First gear of a spur train in a robot's wrist, sitting on the end of a short shaft. Datum: outer face of the shaft's ball bearing, z = 0.
- Shaft: Ø17, ending at z = 21.5, with a key 5 x 5 x 16 and an M6 end screw with a washer.
- Bearing: the gear may touch only its inner ring, 17 to 24 mm in diameter. The bearing's housing is flush with it at z = 0.
- Four screw heads, 6 mm high, stand on that housing on a circle of 75 or 95 mm.
- Mating gear: module 2, 70 teeth, at z 10 to 22, centre distance 110 mm, 0.1 mm of backlash in the mesh.
- Peak torque 10 N m, up to 2,870 rpm, in grease.
- Two in each robot, 600 a year.

Centre distance and module fix the teeth: 2 × 110 / 2 - 70 = 40. The rest is about carrying them clear of the bearing's housing. A Ø32 hub lifts the 12 mm wide teeth to z = 10, 4 mm above the screw heads. At its foot a land of Ø21, 1 mm high, touches the inner ring and nothing else.

The gear ends at z = 22, half a millimetre beyond the shaft, so the end washer clamps the gear and not the shaft. The 17 mm bore is broached for the key.

The load is light: 10 N m at a radius of 40 mm is 250 N, about 26 MPa at the tooth's root. Wear decides instead, at 12 m/s on the pitch circle. So it is 16MnCr5, hobbed and case-hardened, with its bore ground afterwards. The flanks are left as hobbed, which is coarse for this speed; noise and wear must be tested.

CAD program (CadQuery, mm):

```python
"""Wrist pinion. The outer face of the shaft's ball bearing, the brief's z = 0, lies at z = 10 here."""

import math
import cadquery as cq


def polar(r, angle):
    return r * math.cos(math.radians(angle)), r * math.sin(math.radians(angle))


KEY_5 = (5, 2.3)  # DIN 6885 key: its width and its depth in the hub
WRIST_GEARS = (2, 40, 70, 60)  # module, driver, idler, wheel
SLEEVE_SEAT = 92  # each bearing sleeve's flange lies so far from its bevel gear's apex
SHAFT, SLEEVE_FLANGE = 17, 10
GEAR_FACE, GEAR_WIDTH = 112, 12  # the spur trains lie so far from the forearm's axis


def tip(module, teeth):
    return module * (teeth + 2) / 2


BACKLASH = 0.05  # off each tooth: 0.1 in a mesh
WRIST_FACE = (GEAR_FACE - SLEEVE_SEAT, GEAR_FACE + GEAR_WIDTH - SLEEVE_SEAT)


def flank(module, teeth, backlash):
    """Radius and half a tooth's angle, from root to tip of a 20 degree involute."""
    pitch = module * teeth / 2
    base, root = pitch * math.cos(math.radians(20)), pitch - 1.25 * module
    involute = lambda r: math.tan(a := math.acos(min(1, base / r))) - a
    radii = [root] + [base + (pitch + module - base) * k / 4 for k in range(5)]
    return [(r, math.degrees((math.pi * module / 2 - backlash) / 2 / pitch + involute(pitch) - involute(r))) for r in radii]


module, teeth = WRIST_GEARS[:2]
start, (a, b) = SLEEVE_FLANGE, WRIST_FACE
bore, hub, r = SHAFT / 2, 32 / 2, tip(module, teeth)
edge = 0.5  # chamfer

# land: the hub's end touches only the shoulder or inner ring behind it
blank = (
    cq.Workplane("XZ")
    .polyline(
        [
            (bore, start + edge),
            (bore + edge, start),
            (bore + 2, start),
            (bore + 2, start + 1),
            (hub - edge, start + 1),
            (hub, start + 1 + edge),
            (hub, a),
            (r - edge, a),
            (r, a + edge),
            (r, b - edge),
            (r - edge, b),
            (bore + edge, b),
            (bore, b - edge),
        ]
    )
    .close()
    .revolve(360, (0, 0, 0), (0, 1, 0))
)

# A tooth and the keyway point along +x
side, step = flank(module, teeth, BACKLASH), 360 / teeth
outside = side[-1][0] + 1
gaps = cq.Workplane("XY", origin=(0, 0, a)).circle(outside + 1)
for k in range(teeth):
    up = [polar(r, k * step - angle) for r, angle in side]
    down = [polar(r, k * step + angle) for r, angle in side]
    gaps = gaps.lineTo(*up[0]) if k else gaps.moveTo(*up[0])
    gaps = (
        gaps.lineTo(*up[1])  # the flank runs on radially below the base circle
        .spline(up[2:], includeCurrent=True)
        .lineTo(*polar(outside, k * step))
        .lineTo(*down[-1])
        .spline(down[-2:0:-1], includeCurrent=True)
        .lineTo(*down[0])
    )
gaps = gaps.close().extrude(b - a)

key_width, key_depth = KEY_5
keyway = cq.Workplane("XY", origin=(0, 0, start)).box(
    bore + key_depth, key_width, b - start, centered=(False, True, False)
)

result = blank.cut(gaps).cut(keyway)
```
